In a robot's wrist, a small bevel wheel has to drive a large spur gear on a parallel axis. Your part links the two. Heights are from its lower end.

The spur gear has module 0.8, 80 teeth, 20° pressure angle and −0.3 profile shift. It lies between 1 and 9 mm, 38 mm away axis to axis. The pocket around the lower end is 15 mm in diameter. Two 6 × 13 × 5 ball bearings sit at 12 to 17 and 28 to 33 mm; the lower inner ring may be touched up to 8.2 mm diameter. The bevel wheel has a 6 mm bore, rests on the upper bearing at 33 mm and ends at 46.7 mm. A 2 mm cross pin through its hub at 39 mm drives it. Nothing may stand out above the wheel.

Peak torque is 2.25 N m, reversing, at up to 580 rpm in grease. Quantity: 800 a year.

At 38 mm and module 0.8 the pair has 95 teeth, so 15 are left for this end. Its profile shift of +0.3 balances the gear's −0.3, keeps the centre distance, and avoids the undercut that 15 plain teeth would have. The tip circle is 14.08 mm, inside the 15 mm pocket.

A separate pinion keyed to a 6 mm shaft would keep only about 1 mm of metal over its key, so teeth and shaft are one piece of 42CrMo4, turned and hobbed. The tooth force at peak is 2.25 / 0.006 = 375 N, so the teeth are induction hardened. They are 10 mm long and overlap the gear by 1 mm at each end.

An 8 mm collar from 10 to 12 mm seats the lower bearing without touching its outer ring. The journal is ground to 6.006 mm and ends at 46 mm. In torsion the weakest section is at the 2 mm pin hole: 2,250 / (π × 6³ / 16 − 2 × 6² / 6) = 74 MPa in shear.

Bending loads the shaft more, because the teeth overhang. The full tooth force, 375 / cos 20° = 399 N, acts 9.5 mm from the middle of the lower bearing and bends the journal there with 399 × 9.5 / (π × 6³ / 32) = 179 MPa, reversed at every turn. With 53 MPa of torsional shear that equals √(179² + 3 × 53²) = 201 MPa.

The bevel wheel overhangs too, and loads the pin hole still more. Its teeth stand above its bore, and at their mean radius of 10.2 mm they take 2,250 / 10.2 = 220 N. This acts at 46.9 mm, 7.9 mm above the pin, and bends the shaft there with 220 × 7.9 / (π × 6³ / 32 − 2 × 6² / 6) = 189 MPa. With the 74 MPa of shear that equals √(189² + 3 × 74²) = 228 MPa, to which the wheel's thrust adds some 2%.

The steel is therefore quenched and tempered to 1,100 MPa before it is cut. It then bears about 500 MPa in reversed bending. This leaves a factor of 2.5 for the notch at the collar and the tight bearing ring, and 2.1 at the pin hole, whose edge takes up to 1.9 of it. The little that is left there is helped by the wheel's hub, which shares the bending.

CAD program (build123d, mm):

```python
"""J6 pinion shaft."""

import math
from collections import namedtuple
from build123d import *

X, Y, Z = Vector(1, 0, 0), Vector(0, 1, 0), Vector(0, 0, 1)
CUT = Mode.SUBTRACT
Holes = namedtuple("Holes", "name at out d depth kind through head pitch", defaults=("drill", False, None, None))  # head: counterbore above at
Seat = namedtuple("Seat", "name at out d high fit back", defaults=(False, 0))  # at: middle of its floor; back: the bore through which it is cut from behind
Flat = namedtuple("Flat", "name level out outline high")  # a milled face or window
Gear = namedtuple("Gear", "module teeth shift backlash z0 z1")


def polar(r, angle, about=(0, 0)):
    return about[0] + r * math.cos(math.radians(angle)), about[1] + r * math.sin(math.radians(angle))


def plane(axis, level):
    """The sketch plane across an axis; its coordinates are (y, z), (x, z) or (x, y)."""
    return Plane.YZ.offset(level) if axis.X else Plane.XZ.offset(-level) if axis.Y else Plane.XY.offset(level)


def corners(*points):
    """An outline from corners (u, v, radius), anticlockwise. An outline is the list of circles that it wraps; hollow ones have a negative radius."""
    wraps = []
    for before, (u, v, r), after in zip(points[-1:] + points[:-1], points, points[1:] + points[:1]):
        a, b = (Vector(u, v) - Vector(before[:2])).normalized(), (Vector(after[:2]) - Vector(u, v)).normalized()
        r = math.copysign(r, a.cross(b).Z)
        centre = Vector(u, v) + Z.cross(a + b) * (r / (1 + a.dot(b)))
        wraps.append((centre.X, centre.Y, r))
    return wraps


def grown(outline, by):
    return [(u, v, r + by) for u, v, r in outline]


PITCH = {2.5: 0.45, 3: 0.5, 4: 0.7, 5: 0.8, 6: 1, 8: 1.25, 10: 1.5}
LEAD_IN = 0.5
JOURNAL_686 = 6.006
DRILL_POINT = 140
J6_PINION = Gear(0.8, 15, 0.3, 0.016, 0, 10)
PINION_Z = -52
CROSS_PIN = 2
BEVEL_PIN_AT = (15, 13)
BEVEL_BACK = 19
J6_PINION_SHAFT = [(0, 0), (7.04, 0), (7.04, 10), (4, 10), (4, 12), (JOURNAL_686 / 2, 12), (JOURNAL_686 / 2, 45.5), (2.5, 46), (0, 46)]
CROSS_SHAFT_PIN, PINION_SHAFT_PIN = (Holes("pin hole", [Vector(3, 0, z)], X, CROSS_PIN, 6, through=True) for z in (BEVEL_PIN_AT[0] - BEVEL_BACK, -PINION_Z - BEVEL_PIN_AT[1]))


def arcs(outline):
    """The arcs (start, end, centre, signed radius) of an outline; straight lines join them."""
    normals = []
    for (u0, v0, r0), (u1, v1, r1) in zip(outline, outline[1:] + outline[:1]):
        angle = math.atan2(v1 - v0, u1 - u0) - math.acos((r0 - r1) / math.hypot(u1 - u0, v1 - v0))
        normals.append(Vector(math.cos(angle), math.sin(angle)))
    return [(Vector(u, v) + a * r, Vector(u, v) + b * r, Vector(u, v), r) for (u, v, r), a, b in zip(outline, normals[-1:] + normals[:-1], normals)]


def sketch(outline):
    if len(outline) == 1:
        return Face(Wire.make_circle(outline[0][2], Plane(outline[0][:2])))
    edges, bends = [], arcs(outline)
    for (start, end, centre, r), following in zip(bends, bends[1:] + bends[:1]):
        if r:
            edges.append(Edge.make_tangent_arc(start, Z.cross(start - centre) / r, end))
        edges.append(Edge.make_line(end, following[0]))
    return Face(Wire(edges))


def prism(outline, axis, start, end, draft=0, edge=0, to=None):
    """An outline drawn out along an axis; it narrows by the draft, or to a second outline, and its far rim has the radius edge."""
    first = plane(axis, start) * sketch(outline)
    if draft or to:
        last = plane(axis, end) * sketch(to or grown(outline, -abs(end - start) * math.tan(math.radians(draft))))
        solid = Solid.make_loft([first.outer_wire(), last.outer_wire()], ruled=True)
    else:
        solid = Solid.extrude(first, plane(axis, end).origin - plane(axis, start).origin)
    return solid.fillet(edge, [e for e in solid.edges() if abs(plane(axis, end).to_local_coords(e @ 0.5).Z) < 1e-4]) if edge else solid


def frame(at, z, x=None):
    x = x or (Z if z.X and z.Y else Y if z.X else X)
    return Plane(at, x_dir=x, z_dir=z).location


def revolved(profile, at=(0, 0, 0), axis=Z):
    """A profile of corners (radius, height[, fillet]) turned about an axis."""
    section = Plane.XZ * sketch(corners(*[(*p, 0)[:3] for p in profile]))
    return frame(at, axis) * Solid.revolve(section, 360, Axis.Z)


def turn(profile, at=(0, 0, 0), axis=Z, mode=Mode.ADD):
    add(revolved(profile, at, axis), mode=mode)


def point_length(d):
    return d / 2 / math.tan(math.radians(DRILL_POINT / 2))


def drilled(holes):
    """The drill's diameter and its depth at full diameter."""
    if holes.kind == "tap":
        pitch = holes.pitch or PITCH[holes.d]
        return round(holes.d - pitch + 0.01, 1), holes.depth + (3.5 if holes.through else 2) * pitch
    return (holes.d - (0.5 if holes.d > 13 else 0.2), holes.depth + 1) if holes.kind == "ream" else (holes.d, holes.depth + 0.15 * holes.through)


def removed(cut):
    """The solids that a machined feature takes away."""
    if isinstance(cut, Flat):
        return [prism(cut.outline, cut.out, cut.level, cut.level + cut.high * sum(cut.out))]
    r = cut.d / 2
    if isinstance(cut, Seat):
        mouth = [(r, cut.high - LEAD_IN), (r + LEAD_IN, cut.high), (r + LEAD_IN, cut.high + 0.2), (0, cut.high + 0.2)] if cut.fit and cut.d > 20 else [(r, cut.high), (0, cut.high)]
        return [revolved([(0, 0), (r, 0), *mouth], cut.at, cut.out)]
    d, depth = drilled(cut)
    full = depth - 1.5 * (cut.pitch or PITCH[cut.d]) if cut.kind == "tap" and cut.through else cut.depth
    profile = [(0, -depth - point_length(d)), (d / 2, -depth)] + ([(d / 2, -full), (r, -full)] if d < cut.d else [])
    profile += [(r, 0), (cut.head[0] / 2, 0), (cut.head[0] / 2, cut.head[1]), (0, cut.head[1])] if cut.head else [(r, 0.2), (0, 0.2)]
    return [revolved(profile, at, cut.out) for at in cut.at]


def machine(*cuts):
    if cuts:
        add([solid for cut in cuts for solid in removed(cut)], mode=CUT)


def flank(module, teeth, shift, backlash, count):
    """Radius and half angle of a 20 degree involute tooth, from its root to its tip."""
    pitch, pressure = module * teeth / 2, math.radians(20)
    base, root, tip = pitch * math.cos(pressure), pitch + module * (shift - 1.25), pitch + module * (shift + 1)
    at_base = (module * (math.pi / 2 + 2 * shift * math.tan(pressure)) - backlash) / (2 * pitch) + math.tan(pressure) - pressure
    radii = [max(base, root) + (tip - max(base, root)) * k / (count - 1) for k in range(count)]
    points = [(r, math.degrees(at_base - math.tan(math.acos(base / r)) + math.acos(base / r))) for r in radii]
    return [(root, points[0][1])] * (root < base) + points


def cut_teeth(gear):
    """Tooth gaps all round; a tooth is centred on +x."""
    side = [Vector(polar(r, 180 / gear.teeth - a)) for r, a in flank(*gear[:4], 3)]
    other, out = [Vector(p.X, -p.Y) for p in side], X * gear.module
    edges = [Edge.make_three_point_arc(*side[-3:]), Edge.make_three_point_arc(*other[-3:])]
    for line in (side[-3::-1] + other[:-2], [side[-1], side[-1] + out, other[-1] + out, other[-1]]):
        edges += [Edge.make_line(a, b) for a, b in zip(line, line[1:])]
    gap = Solid.extrude(Pos(0, 0, gear.z0) * Face(Wire(edges)), Z * (gear.z1 - gear.z0))
    with PolarLocations(0, gear.teeth, 180 / gear.teeth):
        add(gap, mode=CUT)


with BuildPart() as shaft:
    turn(J6_PINION_SHAFT)
    cut_teeth(J6_PINION)
    machine(PINION_SHAFT_PIN)

result = shaft.part
```
